A contactor's magnet lies loose in its frame and needs a lid that comes off without tools. Dimensions are from the contactor's axis; z is height above its mounting plate.

- The frame's top is at z 81.5 and measures 68 (x) by 69 (y).
- The magnet's back is at z 86.5, 14 by 53 mm, the long side along y. A 4 mm foam pad, 14 by 20, lies on it and should be squeezed by about 1 mm.
- Two spring clips, 10 wide, come up from the frame on the y sides with their backs at y ±33. Their rounded noses press down at z 86, about 30 from the axis, with some 18 N each, and must stay there under vibration. Each has a finger lip 14.5 wide.
- Moving posts start at y ±36.
- A rating plate, 15 by 52 by 0.5, goes on the front.
- Indoors, beside a warm coil. 3,000 needed a year.

A lid beside a warm coil, under constant clip load, should not creep, so it is bakelite. Compression moulding with the parting at the rim suits its plain box shape.

The hollow ends at z 89.5, 3 mm above the magnet. The 4 mm foam is therefore squeezed by 1 mm and holds the magnet down. The roof above is 3 mm thick, or 2.6 under the rating plate.

On each clip side a notch from the top ends at z 86, where the nose presses. A ridge 0.3 high lies just outside that seat. The nose rides up a 40° ramp, drops behind the ridge and stays. A recess lower down takes the clip's back, and both cuts are wide enough for the finger lip. Between notch and hollow the wall thins to about 1.5 mm, the cover's thinnest place.

The sides end at y ±34.5, clear of the moving posts. A 0.4 mm recess locates the rating plate.

CAD program (CadQuery, mm):

```python
"""Contactor cover. Its slots pass the lips of the opened clips."""

from math import radians, tan
import cadquery as cq

DRAFT = 0.6
SIDES = (1, -1)
CASE_X = 34
CASE_Y = 34.5
FRAME_TOP = 81.5
COVER_TOP = 92.5
COVER_BEVEL = 6.5
CLIP_SEAT = 86
CLIP_WALL = 32.2
BASE_HALF = 36
CLIP_RIDGE, CLIP_RAMP, CLIP_LEAD = (1.2, 0.3), 1, 40  # the ramp meets the rising nose at 30 degrees
COVER_CLIP_HALF, COVER_CLIP_LIP, COVER_NOTCH = 5, (7.25, 28.6), (8.5, 28.2)
RATING_X = (11, 26)
RATING_HALF = 26
RATING_MARGIN = 0.6
RATING_SINK = 0.4
CORE_Y = 26.5
MAGNET_TOP = 86.5
PAD_ROOM = 3


def span(half, middle=0):
    return middle - half, middle + half


def on_side(side, limits):
    return [side * limit for limit in limits]


def block(x, y, z, draft=0, r=0):
    """A rectangular pad or pocket between the given limits."""
    plan = cq.Sketch().rect(abs(x[1] - x[0]), abs(y[1] - y[0]))
    if r:
        plan = plan.vertices().fillet(r)
    return (
        cq.Workplane("XY", origin=(sum(x) / 2, sum(y) / 2, z[0]))
        .placeSketch(plan)
        .extrude(z[1] - z[0], taper=draft)
    )


def pocket(x, y, z, r=0):
    return block(x, y, z, DRAFT, r)


slot, crest = COVER_CLIP_LIP[0] + 1, CLIP_SEAT + CLIP_RIDGE[1]
foot = crest - CLIP_RAMP * tan(radians(CLIP_LEAD))

part = (
    block(span(CASE_X), span(CASE_Y), (FRAME_TOP, COVER_TOP), DRAFT)
    .faces(">Z").edges().chamfer(COVER_BEVEL)
    .cut(pocket(span(27), span(CORE_Y + 0.3), (FRAME_TOP, MAGNET_TOP + PAD_ROOM)))
    .cut(pocket((RATING_X[0] - RATING_MARGIN, RATING_X[1] + RATING_MARGIN), span(RATING_HALF + RATING_MARGIN), (COVER_TOP, COVER_TOP - RATING_SINK), r=1))
)
for s in SIDES:
    ramp = (
        cq.Workplane("YZ")
        .polyline([(s * (CLIP_WALL - CLIP_RAMP), crest), (s * CLIP_WALL, foot), (s * BASE_HALF, foot), (s * BASE_HALF, crest)])
        .close()
        .extrude(slot, both=True)
    )
    part = (
        part
        .cut(pocket(span(COVER_NOTCH[0]), on_side(s, (COVER_NOTCH[1], BASE_HALF)), (COVER_TOP, CLIP_SEAT)))
        .union(block(span(COVER_CLIP_HALF), on_side(s, (CLIP_WALL - CLIP_RIDGE[0], CLIP_WALL)), (CLIP_SEAT, crest)))
        .cut(pocket(span(slot), on_side(s, (CLIP_WALL, BASE_HALF)), (foot, FRAME_TOP)))
        .cut(ramp)
    )

result = part
```
